The free end of a battery strap needs the gripping half of a hook-and-loop closure. The strap is 20 mm wide, and its end is a half circle of 10 mm radius, which is the datum. From there, 60 mm of strap is available for this part, which is sewn on. The other half, a loop tape of the same width, covers the strap's outer face.

In a full-throttle climb the battery presses on the frame under it with up to 20 N. The strap must hold it against as much the other way, taken whole as shear along the closure. Take 8 N/cm² as the shear strength of the pair, and keep a good margin for dirt and wear. The closure is opened at every battery change. One strap goes with each of 10,000 kits a year.

At 8 N/cm², 20 N needs 2.5 cm² of clean tape. Dirt and thousands of openings wear the hooks down, so the tape is much larger: 50 mm long and 20 mm wide, with a 10 mm radius at one end. That gives 9.6 cm² and about 75 N, nearly four times the load. It leaves 10 mm of the available 60 mm to the loop tape.

It is woven hook tape 1.5 mm thick, already made at strap width, so the die only cuts it to length and rounds one end. The round end matches the strap's, so the hooks reach the very tip and no loose corner starts to peel. The other end is cut square.

CAD program (CadQuery, mm):

```python
"""Hook tape, hooks down. x runs from the square end to the tip of the round end, the datum, at x = 50."""

import cadquery as cq

STRAP_WIDE = 20
HOOK_LONG, HOOK_THICK = 50, 1.5

# lines the strap's free end and grips the loop tape
tape = (
    cq.Workplane("XY")
    .moveTo(0, -STRAP_WIDE / 2)
    .lineTo(HOOK_LONG - STRAP_WIDE / 2, -STRAP_WIDE / 2)
    .threePointArc((HOOK_LONG, 0), (HOOK_LONG - STRAP_WIDE / 2, STRAP_WIDE / 2))
    .lineTo(0, STRAP_WIDE / 2)
    .close()
    .extrude(HOOK_THICK)
)

result = tape
```
